Inside a robot wrist, a short shaft passes drive from a mitre gear in an oil chamber to a toothed-belt pulley in a dry one. Distances run outward from the point where the mitre gears' axes cross:

- mitre gear, bore 15 H6, from 18 to 31
- a spacer ring, from 31 to 60
- ball bearing 15 x 32 x 9, from 60 to 69
- lip seal for a 20 mm shaft, from 90 to 97
- ball bearing 20 x 47 x 14, from 103 to 117
- pulley, bore 15 H6, its hub from 118 to 141.5

Gear and pulley have keyways for 5 mm keys. Peak torque is 8.4 Nm, reversing, at up to 5,700 rpm. The belt pulls sideways at 136 mm. The pulley must come off without opening the oil chamber. Quantity: 80 a year.

Torque hardly matters here: 8.4 Nm in a 15 mm shaft gives 13 MPa. The bores of the gear, pulley and bearings set the diameters, and the order of fitting sets the steps.

The shaft is 123 mm long, turned from quenched and tempered 42CrMo4. Both ends are 15.01 mm, a light press in gear and pulley. The small bearing goes on from the inner end, up to a step at 69 mm. The large one goes on from outside, against a 25 mm collar at 103 mm, and takes the belt's pull, since the pulley overhangs it. Between them the shaft is 20.01 mm, where the seal runs. That track is induction-hardened so the lip doesn't wear a groove, and is ground with the seats.

Two key seats, 10 and 16 mm long, are milled 3 mm deep. An M5 thread in the outer end holds the pulley, which can be drawn off with the seal left in place.

The model, in CadQuery:

```python
"""Long cross shaft."""

import math
import cadquery as cq

SEAT = 0.01
LEAD = 0.5  # lead-in chamfers
SMALL_MITRE = (20, 18, 31)
PULLEY_HUB = (118, 141.5)
CARTRIDGE_Y = (60, 110, 117)
CROSS_D = 20


def lump(profile):
    """The solid that a (radius, z) outline, closed on the axis, sweeps about Z."""
    points = [(0, profile[0][1]), *profile, (0, profile[-1][1])]
    return cq.Workplane("XZ").polyline(points).close().revolve(360, (0, 0, 0), (0, 1, 0))


def stepped(steps, lead=LEAD):
    """(radius, z) points of a run of (diameter, from, to), with a lead-in at both ends."""
    points = [(d / 2, z) for d, z0, z1 in steps for z in (z0, z1)]
    (ra, za), (rb, zb) = points[0], points[-1]
    return [(ra - lead, za), (ra, za + lead), *points[1:-1], (rb, zb - lead), (rb - lead, zb)]


KEYS = {15: (5, 5, 3)}


def key_shape(d, length, z):
    """A round-ended key in the +X side of a shaft, its middle at z."""
    w, h, deep = KEYS[d]
    plane = cq.Plane(origin=(d / 2 - deep, 0, z), xDir=(0, 0, 1), normal=(1, 0, 0))
    return cq.Workplane(plane).slot2D(length, w).extrude(h)


def tap(m, pitch, depth, z):
    """A blind tapped hole down from z, with the tap drill's run beyond the thread."""
    r, core, end = m / 2, (m - pitch) / 2, depth + 2 * pitch
    tip = end + core * math.tan(math.radians(20))
    return lump([(r, z), (r, z - depth), (core, z - depth), (core, z - end), (0, z - tip)][:4] + [(0, z - tip)]) if False else (
        cq.Workplane("XZ")
        .polyline([(0, z), (r, z), (r, z - depth), (core, z - depth), (core, z - end), (0, z - tip)])
        .close()
        .revolve(360, (0, 0, 0), (0, 1, 0))
    )


BEARINGS = {6002: (15, 32, 9), 6204: (20, 47, 14)}

# The pulley screw
M, LENGTH, GRIP, PITCH = 5, 12, 2.5, 0.8
DEPTH = math.ceil(LENGTH - GRIP + 2 * PITCH)

a, b, c = CARTRIDGE_Y[0] + BEARINGS[6002][2], CARTRIDGE_Y[2] - BEARINGS[6204][2], PULLEY_HUB[0]
d = CROSS_D + SEAT
end = PULLEY_HUB[1] - 0.5

shaft = lump(stepped([
    (15 + SEAT, SMALL_MITRE[1], a),
    (CROSS_D - 1.5, a, a + LEAD),
    (d, a + 3, b - 4),
    (25, b - 4, b),
    (d, b, c),
    (15 + SEAT, c, end),
]))

shaft = (
    shaft
    .cut(key_shape(15, 10, SMALL_MITRE[1] + 2 + 10 / 2))
    .cut(key_shape(15, 16, PULLEY_HUB[0] + 12))
    .cut(tap(M, PITCH, DEPTH, end))
)

result = shaft
```
